Upper shell of a handlebar gear shifter; it covers the mechanism and takes the cable casing's thrust. Origin: the mechanism's post, at the joint with the lower shell. x points to the handlebar, y inboard along it, z up; mm.

- Base plate: top at z 7.8. Two 7.1 standoffs rise from it at (7.5, -10) and (8, 5).
- A bracket foot is screwed onto their ends, underside at z 9.3. It covers x 2.5 to 13.5 up to y 10.5, and runs on to x 22 below y -3.5.
- Inside, the spool sweeps 18.3 from the post; a pawl and its spring sweep 24.0 toward +y.
- Cable adjuster: M6 x 1 on the line x 15, z 3.5, reaching from y 41 in to y 28; 100 N.
- Lower shell: three 2.6 thread-forming screws at (-14.9, -17.1), (19.2, 9.5), (-14.4, 17), entering 7.3. Its port block rises through x 10.7 to 19.3, y -20.3 to -13.6.
- A trigger arm leaves toward -y, top at z -3.2.
- Rain, grit, salt. 300,000 a year.

The shell needs stiffness, weather resistance and many features in one piece, so it is injection moulded in PA6-GF30, with 1.6 mm walls and 1 degree of draft.

The foot must bear on the steel standoffs, not on plastic that creeps. The roof between plate and foot is therefore 1.3 mm thick and stays 0.2 mm below the foot. Six pips bridge that gap; they are moulded 0.4 mm high and crushed when the foot goes on. The 7.2 mm holes centre the shell on the standoffs.

The round wall is 18.7 mm inside, 0.4 mm clear of the spool at the joint. The outlet is a 10 mm neck, 14.3 mm long and tied to crown and side, which gives the adjuster its full thread; a slide forms it and it is tapped afterwards. The upper half of a cone at its inner end leads the cable in.

The screw bosses have tapered cores 8.9 mm deep, longer than the screws' reach. A 1 mm skirt hangs to 0.3 mm above the trigger arm and closes the arm's window down to there. Beside the arm the window stays open from z -2.9 to the lower shell's sill at z -5.1, 2.2 mm high, so grit and water can still get in.

The model, in FreeCAD:

```python
"""Housing."""

import math
import FreeCAD as App
import Part
from FreeCAD import Vector

PLAY = 0.1
WALL, DRAFT, SEAM_EDGE = 1.6, 1, 0.3
SHELL_R, SIDE_X, BACK_Y, FRONT_ROOM = 20.3, 22, 31, 0.4
CROWN_AT, CROWN_Z, CROWN_R, CROWN_EDGE = (1, 5), 11.5, 260, 3
CASE_SCREWS = [(-14.9, -17.1), (19.2, 9.5), (-14.4, 17)]
CASE_SCREW_D = 2.6
BOSS_R = 2.6
BOSS_CORE = 8.9
CORNER_R = 3.3
WINDOW_X = -11.5
SKIRT_Z = -2.9
PORT_X = (10.7, 19.3)
PORT_Y = (-20.3, -13.6)
PORT_EDGE = 1.1
OUTLET_D, OUTLET_Y = 10, (BACK_Y - 4.3, BACK_Y + 10)  # tapped M6 through, for the cable adjuster
FUNNEL_D, FUNNEL_L = 8.5, 2.5  # half in each shell, it leads a new cable into the adjuster
RING_Y = -10
RING_W = 13
FOOT_X = (2.5, 13.5)
FOOT_Y = 10.5
FOOT_Z = 9.3
FOOT_SCREWS = [(7.5, RING_Y), (8, 5)]
STANDOFF_D, STANDOFF_L = 7.1, 6  # self-clinching M4; the foot is screwed down on their ends, metal on metal
STANDOFF_SEAT = FOOT_Z + 3
ROOF_Z, PIP_D, PIP_H, PIP_R = FOOT_Z - 0.2, 1.2, 0.4, 4.4  # the foot clears the housing's roof and crushes six pointed pips on it, drawn as crushed
WRAP_R = 15
CABLE_Z = 3.5
THREAD_D = 6
TAP_D = 5
PLATE = 1.5
BASE_Z = STANDOFF_SEAT - STANDOFF_L

UP = Vector(0, 0, 1)
ALONG_CABLE = Vector(0, 1, 0)


def polar(centre, radius, angle):
    return (centre[0] + radius * math.cos(math.radians(angle)), centre[1] + radius * math.sin(math.radians(angle)))


CENTRE = (0, 0)


def turns(wheels):
    """The angle at which a belt lands on each wheel, and the angle it turns through there."""
    pairs = list(zip(wheels, wheels[1:] + wheels[:1]))
    normals = [math.degrees(math.atan2(b[1] - a[1], b[0] - a[0]) - math.acos((ra - rb) / math.dist(a, b))) for (a, ra), (b, rb) in pairs]
    return [(normals[k - 1], (normals[k] - normals[k - 1]) % 360) for k in range(len(wheels))]


def belt(wheels, z=0):
    """The face inside a belt that runs anticlockwise round wheels (centre, radius)."""
    arcs = []
    for (centre, radius), (start, turn) in zip(wheels, turns(wheels)):
        arcs.append([Vector(*polar(centre, radius, start + turn * share), z) for share in (0, 0.5, 1)])
    edges = []
    for k, arc in enumerate(arcs):
        edges.append(Part.LineSegment(arcs[k - 1][2], arc[0]).toShape())
        edges.append(Part.Arc(*arc).toShape())
    return Part.Face(Part.Wire(edges))


def drafted(wheels, height, draft, z=0):
    """A solid on the belt's outline that narrows upwards by the draft angle."""
    inset = height * math.tan(math.radians(draft))
    faces = [belt(wheels, z), belt([(c, r - inset) for c, r in wheels], z + height)]
    for k, (start, turn) in enumerate(turns(wheels)):
        (last, last_r), (centre, radius) = wheels[k - 1], wheels[k]
        low = Vector(*polar(centre, radius, start), z)
        high = Vector(*polar(centre, radius - inset, start), z + height)
        last_low = Vector(*polar(last, last_r, start), z)
        last_high = Vector(*polar(last, last_r - inset, start), z + height)
        faces.append(Part.Face(Part.makePolygon([last_low, low, high, last_high, last_low])))
        faces.append(Part.makeLine(low, high).revolve(Vector(*centre, 0), UP, turn))
    shell = Part.makeShell(faces)
    shell.sewShape()
    return Part.makeSolid(shell)


def on_cable(y):
    """The point of the cable's axis at y."""
    return Vector(WRAP_R, y, CABLE_Z)


def outline(inset=0):
    """Both shells at the seam."""
    wheels = [((SIDE_X - CORNER_R, -11.5), CORNER_R), ((SIDE_X - CORNER_R, BACK_Y - CORNER_R), CORNER_R), ((-4, BACK_Y - 13.5), 13.5),
              (CENTRE, SHELL_R), (CASE_SCREWS[0], CORNER_R), ((0, -FRONT_ROOM), SHELL_R)]
    return [(c, r - inset) for c, r in wheels]


def crowned(inset):
    crown = Part.makeSphere(CROWN_R - inset, Vector(*CROWN_AT, CROWN_Z - CROWN_R), Vector(0, -1, 0))
    body = drafted(outline(inset), CROWN_Z + 1, DRAFT).common(crown)
    top = max(body.Faces, key=lambda f: f.CenterOfMass.z)
    return body.makeFillet(CROWN_EDGE - inset, top.Edges)


def rounded(x, y, width, height, radius):
    """A rounded rectangle with its low corner at (x, y)."""
    left, right, front, back = x + radius, x + width - radius, y + radius, y + height - radius
    return [((left, front), radius), ((right, front), radius), ((right, back), radius), ((left, back), radius)]


def cones(places, bottom, top, height, direction=UP):
    """A cone on each of the places."""
    return [Part.makeCone(bottom, top, height, place, direction) for place in places]


def foot_print(grow, z, height=5):
    left, right, side = FOOT_X[0] - grow, FOOT_X[1] + grow, FOOT_X[0] + SIDE_X
    front, step, back = -SHELL_R - 2, RING_Y + RING_W / 2 + grow, FOOT_Y + grow
    points = [(left, front), (side, front), (side, step), (right, step), (right, back), (left, back), (left, front)]
    body = Part.Face(Part.makePolygon([Vector(x, y, z) for x, y in points])).extrude(Vector(0, 0, height))
    corners = [e for e in body.Edges if e.BoundBox.YMin > back - 0.01 and e.BoundBox.ZLength > height / 2]
    return body.makeFillet(grow, corners)


def port_plan(grow=0):
    return rounded(PORT_X[0] - grow, PORT_Y[0] - 10 * grow,
                   PORT_X[1] - PORT_X[0] + 2 * grow, PORT_Y[1] - PORT_Y[0] + 11 * grow, PORT_EDGE + grow)


def outlet(grow=0):
    return cones([on_cable(OUTLET_Y[0])], OUTLET_D / 2 + grow, OUTLET_D / 2 + grow - 0.25, OUTLET_Y[1] - OUTLET_Y[0], ALONG_CABLE)


def funnel():
    return cones([on_cable(OUTLET_Y[0] - FUNNEL_L)], FUNNEL_D / 2, TAP_D / 2, FUNNEL_L, ALONG_CABLE)


bore = THREAD_D
pip = FOOT_Z - ROOF_Z
case_screws = [Vector(x, y, 0) for x, y in CASE_SCREWS]

room = crowned(WALL)
room = room.cut(foot_print(WALL, BASE_Z + PLATE))
room = room.cut(cones(case_screws, BOSS_R, BOSS_R + 0.2, CROWN_Z))
# ties the outlet to crown and side
tie = rounded(WRAP_R - OUTLET_D / 2 - 0.5, OUTLET_Y[0], 2 * OUTLET_D, OUTLET_D, 1)
room = room.cut(drafted(tie, CROWN_Z, -DRAFT))
# the funnel's upper half
hood = rounded(WRAP_R - OUTLET_D / 2 - 0.8, OUTLET_Y[0] - FUNNEL_L + 0.1, 2 * OUTLET_D, 2 * FUNNEL_L, 0.6)
room = room.cut(drafted(hood, CROWN_Z, -DRAFT, CABLE_Z))

# closes the trigger's window above the arm
skirt = belt(outline(0.6)).extrude(Vector(0, 0, SKIRT_Z))
skirt = skirt.cut(belt(outline(WALL)).extrude(Vector(0, 0, SKIRT_Z)))
skirt = skirt.common(Part.makeBox(PORT_X[0] - WINDOW_X - 0.4, 30, 10, Vector(WINDOW_X + 0.2, -30, -5)))

housing = crowned(0)
seam = min(housing.Faces, key=lambda f: f.CenterOfMass.z)
housing = housing.makeChamfer(SEAM_EDGE, seam.Edges)
housing = housing.cut(room)
housing = housing.fuse(outlet())
housing = housing.fuse(skirt)
housing = housing.cut(funnel())
housing = housing.cut(foot_print(0.3, ROOF_Z))
housing = housing.cut(drafted(port_plan(0.3), CROWN_Z, DRAFT))
for x, y in FOOT_SCREWS:
    housing = housing.cut(Part.makeCylinder((STANDOFF_D + PLAY) / 2, WALL, Vector(x, y, ROOF_Z - WALL)))
for screw in FOOT_SCREWS:
    pips = [Vector(*polar(screw, PIP_R, angle), ROOF_Z) for angle in (60, 180, 300)]
    housing = housing.fuse(cones(pips, PIP_D / 2, PIP_D / 2 * (1 - pip / PIP_H), pip))
housing = housing.cut(cones(case_screws, 0.42 * CASE_SCREW_D, 0.38 * CASE_SCREW_D, BOSS_CORE))
housing = housing.cut(Part.makeCylinder(bore / 2, OUTLET_Y[1] - OUTLET_Y[0] + 1, on_cable(OUTLET_Y[1]), -ALONG_CABLE))

result = housing.removeSplitter()
Part.show(result)
```
